- First reduction wheel of a servo: 6.5:1 from the motor. Heights are from the thrust boss under the gear.
- Motor pinion: 8 teeth, module 0.3, 25 degrees, shift +0.55, addendum 0.8, 9 mm away, from −0.3 to 1.3. The motor can sit 0.025 mm off centre in its seat.
- It shares its axis with a 13-tooth pinion, module 0.3, 25 degrees, shift +0.8, and must turn with it. That pinion's teeth are turned down to 4.4 mm from 0 to 1.1; its root circle is 3.63 mm, and its full teeth start at 1.1.
- Another wheel's rim passes overhead at 1.3.
- The output shaft, 5.2 mm in diameter, stands 10.75 mm away on the side opposite the motor.
- Up to 0.19 N m and 2,850 rpm, greased, both directions. We need 1,500 a year.

A ratio of 6.5 from 8 teeth gives 52, and 60 teeth of module 0.3 fit the 9 mm centres exactly. With a shift of −0.55, opposite to the pinion's, the wheel is 15.87 mm across. It clears the output shaft by 10.75 − 7.94 − 2.6 = 0.21 mm.

It is a flat disc 1.1 mm thick, which fills the height up to the pinion's shoulder and leaves 0.2 mm under the rim above. The tooth force is only about 0.029 / 0.0012 = 24 N, so a thin face is enough.

The hole copies the pinion's turned-down teeth. They carry the torque; a light interference of about 0.01 mm only keeps the wheel on its shoulder. The wheel's own teeth are thinned by 0.06 mm, so they don't bind when the motor sits off centre.

I broach the hole and hob the teeth in 16MnCr5, then case-harden and grind.

The model, in build123d:

```python
"""First wheel."""

import math
from collections import namedtuple
from build123d import *

Gear = namedtuple("Gear", "module teeth shift addendum thinning angle", defaults=(1, 0.01, 25))  # the pinions are topped, to leave a land
FIRST_WHEEL = Gear(0.3, 52, -0.55, thinning=0.06)
FIRST_PINION = Gear(0.3, 13, 0.8, 0.8)
FIRST_FACE = 1.1
FIRST_STUB = 4.4
FIRST_PILOT = 3.7
LIGHT_PRESS = 0.01


def polar(radius, degrees):
    return radius * math.cos(math.radians(degrees)), radius * math.sin(math.radians(degrees))


def tip_d(gear):
    return gear.module * (gear.teeth + 2 * gear.addendum + 2 * gear.shift)


def root_d(gear):
    return gear.module * (gear.teeth - 2.5 + 2 * gear.shift)


def flank(gear, root, tip):
    """One flank of the tooth on +X, as (radius, degrees) from root to tip: radial up to the base circle, then an involute."""
    angle, pitch_r = math.radians(gear.angle), gear.module * gear.teeth / 2
    base_r = pitch_r * math.cos(angle)
    thickness = gear.module * (math.pi / 2 + 2 * gear.shift * math.tan(angle)) - gear.thinning
    at_base = thickness / (2 * pitch_r) + math.tan(angle) - angle
    first, last = (math.sqrt(max((d / 2 / base_r) ** 2 - 1, 0)) for d in (root, tip))
    rolls = [math.sqrt(first**2 + (last**2 - first**2) * k / 4) for k in range(5)]
    curve = [(base_r * math.hypot(1, t), math.degrees(at_base - t + math.atan(t))) for t in rolls]
    return [(root / 2, curve[0][1])] * (root / 2 < base_r) + curve


def toothed(gear, root=None, tip=None):
    """The outline of a spur gear, with a tooth on +X."""
    points, pitch, edges = flank(gear, root or root_d(gear), tip or tip_d(gear)), 360 / gear.teeth, []
    for k in range(gear.teeth):
        for side in (-1, 1):
            line = [Vector(polar(r, k * pitch + side * a)) for r, a in points]
            edges += [Edge.make_spline(line[-5:])] + [Edge.make_line(*line[:2]) for _ in line[5:]]
        for (r, a), middle, span in ((points[-1], 0, points[-1][1]), (points[0], pitch / 2, pitch / 2 - points[0][1])):
            edges.append(Edge.make_three_point_arc(*(polar(r, k * pitch + middle + s * span) for s in (-1, 0, 1))))
    face = Face(Wire(edges))
    return face if face.normal_at().Z > 0 else -face


def star(pinion, pilot, stub):
    """The hole of a wheel: its pinion's turned-down teeth, less the interference."""
    return toothed(pinion._replace(thinning=pinion.thinning + LIGHT_PRESS / 2), pilot, stub - LIGHT_PRESS)


gear = FIRST_WHEEL
face = FIRST_FACE
hole = star(FIRST_PINION, FIRST_PILOT, FIRST_STUB)

with BuildPart() as part:
    extrude(toothed(gear), face)
    extrude(hole, face, mode=Mode.SUBTRACT)

result = part.part
```
